Please design the lower half of a toy mouse's 37 mm ball body; 200,000 a year, for indoor floors. Datum: middle of the wheel axle, X to the nose, Y left, Z up.

The upper half meets it at Z 0. Wheels turn at Y ±17. Bearing sleeves of 4.32 mm leave through both sides on the Y axis. The circuit board, 18 x 22 mm within a 24.4 mm circle, has its underside at Z -11.4 and 1.8 mm holes at (-6, -8) and (6.2, 7.4). Below it, a charging socket of 8.94 x 3.16 mm ends at X 2.6, Z -16.9, a 5 mm button sits at X -3.9 and a lamp shines at (5.4, 3.9). The head's two tongues, 1.2 mm thick at Z 0, have 1.9 mm holes at (12.2, ±6.7) and pull 45 N each. The head's round skin reaches back over the neck, and this half closes and centres it there: inside, it is 26.9 mm across at X 19 and 26.3 mm at X 20.5. The tail's root, 5.4 mm with flats 4.6 apart, fills X -19.7 to -15.2; the 3 mm tail behind it is pulled with 45 N. A 3 mm lamp with a 3.8 mm flange sits in the root from the front, its foot at X -13.2. The motor's rear boss, 5 mm, ends at (-6.1, -11.9, -4.2). A cell 7.2 mm thick and 17.5 high starts at X 3.2.

The joint lies in the plane of the sleeves, the tongues and the tail's root, so each half holds half of them and draws straight up. That allows a two-plate mould without slides, in ABS with 1.5 mm walls.

The sides are flat at Y ±16.2, 0.8 mm off the wheels, and lean by 1 degree to release. The belly is flat at Z -16.9, flush with the socket's mouth.

Three screws come from below, two of them through the tongues' holes, so they hold the head as well as the upper half. Their heads sit deep in counterbores, 2.5 mm under the joint. A third boss stands beside the tail's root, which ribs box in. The root pulls against the rump's end wall.

Two pegs of 1.6 mm locate the board, and ribs carry its edges. One more rib stands 0.1 mm behind the motor, and another lies under its rear boss. Short lips along the joint, 0.6 mm wide, line the halves up.

The model, in build123d:

```python
"""Lower shell."""

from functools import cache
from math import cos, radians, sin, sqrt, tan
from build123d import *

WALL, RIB, FIN, DRAFT, FINE_DRAFT = 1.5, 1.1, 0.9, 1.0, 0.55
WHEEL_R = 20
BALL_R = 18.5
HEAD_R = 15.7
HEAD_ARC = 45
HEAD_ARC_X = 11
TAIL_R = 1.5
SIDE_Y, BELLY = 16.2, -16.9  # the flat sides clear the wheels, so that the shells part with the wheels on
NECK_W, NECK_H, NECK_END = 10.6, 12.3, 20.5
LIP_W, LIP_H, LIP_ARCS = 0.6, 0.7, ((38, 18), (-56, 18), (124, 24), (-148, 24))
RUMP_R, RUMP_END, ROOT_R, ROOT_FLAT, ROOT_BACK, ROOT_FRONT = 4.4, -21, 2.7, 2.3, -19.7, -15.2
TONGUE_OUT = 8.7
TONGUE_T = 1.2
FRONT_X, FRONT_Y, REAR_SCREW = 12.2, 6.7, (-14.9, -5)
FRONT_SCREWS = [(FRONT_X, FRONT_Y), (FRONT_X, -FRONT_Y)]
SCREWS = [*FRONT_SCREWS, REAR_SCREW]
SCREW_SEAT = -2.5
SCREW_CLEAR_R = 0.95
WELL_R = 1.75
MOTOR_L = 15
MOTOR_BACK_BOSS = 1.2
MOTOR_OFF, MOTOR_ANGLE, MOTOR_FACE, MOTOR_BACK_R = 7.4, 145, 4.3, 2.5
SLEEVE_R = 2.16
CELL_L, CELL_T, CELL_H, CELL_SWELL, BACK_X = 25, 7.2, 17.5, 0.5, 2.5
PAD_SQUEEZED = 0.7
CELL_X = BACK_X + PAD_SQUEEZED
BOARD_L = 18
BOARD_T = 0.8
BOARD_TOP = -10.6
BOARD_PEGS = [(-6, -8), (6.2, 7.4)]
BOARD_PEG_R = 0.8
BOARD_LEDGE = (5.6, -9.2)
USB_X = 2.6
USB_W = 8.94
USB_T = 3.16
BUTTON_X = -3.9
BUTTON_R = 2.5
CHARGE_LAMP = (5.4, 3.9)
LAMP_X = -13.2
BOARD_FACE, INNER_R = BOARD_TOP - BOARD_T, BALL_R - WALL
ON_FLOOR = (Align.CENTER, Align.CENTER, Align.MIN)


def polar(r, angle):
    return r * cos(radians(angle)), r * sin(radians(angle))


def lean(height, draft=DRAFT):
    """How far a drafted face moves over a height."""
    return abs(height) * tan(radians(draft))


MOTOR_AT = polar(MOTOR_OFF, MOTOR_ANGLE)


def post(at, r, start, end, draft=FINE_DRAFT):
    """A round post or core pin along Z, of radius r at its start, that tapers toward its end."""
    with BuildPart() as part:
        with BuildSketch(Plane((*at, start), z_dir=(0, 0, 1 if end > start else -1))):
            Circle(r)
        extrude(amount=abs(end - start), taper=draft)
    return part.part


def turned(points, axis=Axis.Z):
    """A polygon in the XZ plane, revolved."""
    with BuildPart() as part:
        with BuildSketch(Plane.XZ):
            Polygon(*points, align=None)
        revolve(axis=axis)
    return part.part


def slab(plane, start, end, reach=BALL_R):
    """All between two faces along the plane's x, which are furthest apart on the shells' parting and draft both ways."""
    d = lean(reach)
    with BuildPart() as part:
        with BuildSketch(plane):
            Polygon((start, 0), (start + d, -reach), (end - d, -reach), (end, 0), (end - d, reach), (start + d, reach), align=None)
        extrude(amount=2 * BALL_R, both=True)
    return part.part


def rib(x0, x1, y0, y1, top, side):
    """A rib of a shell, from its top to beyond the wall, thicker toward its root."""
    with BuildPart() as part:
        with BuildSketch(Plane((0, 0, top), x_dir=(1, 0, 0), z_dir=(0, 0, 1))):
            with Locations(((x0 + x1) / 2, (y0 + y1) / 2)):
                Rectangle(x1 - x0, y1 - y0)
        grow = 2 * lean(side * BALL_R - top, FINE_DRAFT)
        with BuildSketch(Plane.XY.offset(side * BALL_R)):
            with Locations(((x0 + x1) / 2, (y0 + y1) / 2)):
                Rectangle(x1 - x0 + grow, y1 - y0 + grow)
        loft(ruled=True)
    return part.part


def head_radius(x, inset=0):
    return sqrt((HEAD_ARC - inset) ** 2 - (x - HEAD_ARC_X) ** 2) - (HEAD_ARC - HEAD_R)


@cache
def ball_form(inset=0):
    """Ball and neck, so far under the skin: flat toward the wheels and on the belly."""
    with BuildPart() as form:
        Sphere(BALL_R - inset)
        add(slab(Plane.YZ, inset - SIDE_Y, SIDE_Y - inset), mode=Mode.INTERSECT)
        split(bisect_by=Plane.XY.offset(BELLY + inset), keep=Keep.TOP)
        with BuildSketch(Plane.YZ):
            Ellipse(NECK_W - inset, NECK_H - inset)
        extrude(amount=NECK_END + 1)
        add(slab(Plane.XZ, -2 * BALL_R, NECK_END - inset), mode=Mode.INTERSECT)
    return form.part


@cache
def cell_slot():
    """The way of the cell through the ribs and the neck's end wall, with room for it to swell."""
    w, h = (CELL_T + CELL_SWELL) / 2, CELL_H / 2 + 0.2
    with BuildPart() as slot:
        with BuildSketch(Plane.YZ.offset(CELL_X)) as outline:
            Polygon((w + lean(h), 0), (w, h), (-w, h), (-w - lean(h), 0), (-w, -h), (w, -h), align=None)
            fillet(outline.vertices().filter_by(lambda v: abs(v.Y) > 1), 0.5)
        extrude(amount=CELL_L)
    return slot.part


@cache
def hollow_ball():
    """Both shells as one, without their ribs and bosses."""
    with BuildPart() as cheek:  # the wall that closes the back of the head and centres it
        back, front = NECK_END - WALL - 1, NECK_END + 1
        add(turned([(back, 0), (front, 0), (front, head_radius(front, WALL + 0.1)), (back, head_radius(back, WALL + 0.1))], Axis.X))
        add(slab(Plane.XZ, NECK_END - WALL, NECK_END), mode=Mode.INTERSECT)
    with BuildPart() as rump:  # holds the tail's root
        with BuildSketch(Plane.YZ.offset(RUMP_END)):
            Circle(RUMP_R)
        extrude(amount=RUMP_R + 1)
        add(slab(Plane.XZ, RUMP_END, 0), mode=Mode.INTERSECT)
        fillet(rump.edges().filter_by(GeomType.ELLIPSE), 0.8)
    with BuildPart() as ball:
        add([ball_form(), cheek.part, rump.part])
        add(ball_form(WALL), mode=Mode.SUBTRACT)
        Cylinder(SLEEVE_R + 0.07, 2 * WHEEL_R, rotation=(90, 0, 0), mode=Mode.SUBTRACT)  # seats of the gearbox's sleeves
    return ball.part


@cache
def tail_seat():
    """Room for the tail, its keyed root and the lamp."""
    with BuildPart() as seat:
        with BuildSketch(Plane.YZ.offset(ROOT_BACK - 0.05)):
            Circle(ROOT_R + 0.05)
            Rectangle(2 * BALL_R, 2 * ROOT_FLAT + 0.1, mode=Mode.INTERSECT)
        extrude(amount=ROOT_FRONT - ROOT_BACK + 0.1)
        add(turned([(RUMP_END - 1, 0), (LAMP_X + 0.2, 0), (LAMP_X + 0.2, 2), (ROOT_BACK, 2), (ROOT_BACK, TAIL_R + 0.05), (RUMP_END - 1, TAIL_R + 0.05)], Axis.X))
    return seat.part


def lips(width, height):
    """The step that lines the shells up, along four arcs of the seam."""
    with BuildPart() as part:
        for start, arc in LIP_ARCS:
            with BuildSketch(Plane.XZ.rotated((0, 0, start))):
                Polygon((INNER_R - 0.2, -2), (INNER_R + width, -2), (INNER_R + width, 0), (INNER_R + width - 0.05, height), (INNER_R - 0.2, height), align=None)
            revolve(axis=Axis.Z, revolution_arc=arc)
    return part.part


def shell_half(side, inner):
    """One half of the ball with the given ribs and bosses, the cell's guide and the tail's seat."""
    with BuildPart() as ribs:
        add(inner)
        add(rib(FRONT_X - RIB / 2, FRONT_X + RIB / 2, -FRONT_Y, FRONT_Y, side * 2, side))
        back, flank = ROOT_FRONT + 0.05, ROOT_R + 0.2  # two ribs box the tail's root in
        add(rib(back, back + FIN, REAR_SCREW[1], flank + FIN, 0, side))
        add(rib(-BALL_R, back + RIB / 2, flank, flank + FIN, 0, side))
        add(ball_form(WALL / 2), mode=Mode.INTERSECT)
    with BuildPart() as half:
        add(hollow_ball())
        split(bisect_by=Plane.XY, keep=Keep.TOP if side > 0 else Keep.BOTTOM)  # a seam through the axle
        add(ribs.part)
        add([cell_slot(), tail_seat()], mode=Mode.SUBTRACT)
        with Locations((NECK_END, 0, 0)):  # way of the head's tongues
            Box(4 * WALL, 2 * TONGUE_OUT + 0.5, TONGUE_T + 0.5, mode=Mode.SUBTRACT)
    return half.part


def screw_tops(side):
    """Each screw's place and the end of its boss; the front ones leave room for the head's tongues."""
    return [(at, side * (TONGUE_T / 2 + 0.03) * (at in FRONT_SCREWS)) for at in SCREWS]


def screw_wells(grow=0):
    """Counterbores for the screws' heads, open to the belly."""
    return [post(at, WELL_R + grow + lean(BALL_R, FINE_DRAFT), -BALL_R + SCREW_SEAT, SCREW_SEAT + grow) for at in SCREWS]


@cache
def make_lower_shell():
    inner = [post(at, WELL_R + 0.95 + lean(BALL_R, FINE_DRAFT), -BALL_R, top) for at, top in screw_tops(-1)]
    for x, y in BOARD_PEGS:  # pegs in the board, each on a post with a fin
        inner += [post((x, y), BOARD_PEG_R, BOARD_FACE, BOARD_TOP, 0), post((x, y), BOARD_PEG_R + 0.15, -BALL_R, BOARD_FACE)]
        inner.append(rib(x - 1.4, x + 1.4, y - 0.4, y + 0.4, BOARD_FACE, -1))
    for x0, x1 in ((BOARD_L / 2 - 1, BALL_R), (-BALL_R, 1 - BOARD_L / 2)):  # ledges under its ends
        inner.append(rib(x0, x1, -RIB / 2, RIB / 2, BOARD_FACE, -1))
    inner.append(rib(BOARD_LEDGE[0] - RIB / 2, BOARD_LEDGE[0] + RIB / 2, -SIDE_Y, BOARD_LEDGE[1], BOARD_FACE, -1))  # and one under its right edge, where the leads plug in
    motor_end = MOTOR_FACE - MOTOR_L - MOTOR_BACK_BOSS  # a stop behind the motor, and a rest under its rear boss
    inner.append(rib(MOTOR_AT[0] - RIB / 2, MOTOR_AT[0] + RIB / 2, -SIDE_Y, motor_end - 0.1, 1 - MOTOR_AT[1], -1))
    inner.append(rib(MOTOR_AT[0] - FIN, MOTOR_AT[0] + FIN, -SIDE_Y, motor_end + 0.7, -MOTOR_AT[1] - MOTOR_BACK_R - 0.05, -1))
    with BuildPart() as lip:
        add(lips(LIP_W, LIP_H))
        add(ball_form(WALL), mode=Mode.SUBTRACT)
        Cylinder(INNER_R, LIP_H + 1, align=ON_FLOOR, mode=Mode.SUBTRACT)
    with BuildPart() as shell:
        add([shell_half(-1, inner), lip.part])
        add(screw_wells(), mode=Mode.SUBTRACT)
        with BuildSketch(Plane.XY):
            with Locations(*SCREWS):
                Circle(SCREW_CLEAR_R)
        extrude(amount=SCREW_SEAT, mode=Mode.SUBTRACT)
        with BuildSketch(Plane.XY.offset(BELLY)):  # button, charging socket and charge lamp
            with Locations((BUTTON_X, 0)):
                Circle(BUTTON_R + 0.2)
            with Locations((USB_X, 0)):
                SlotOverall(USB_W + 0.6, USB_T + 0.6, rotation=90)
            with Locations(CHARGE_LAMP):
                Circle(0.55)
        extrude(amount=WALL + 0.5, mode=Mode.SUBTRACT)
    return shell.part


result = make_lower_shell()
```
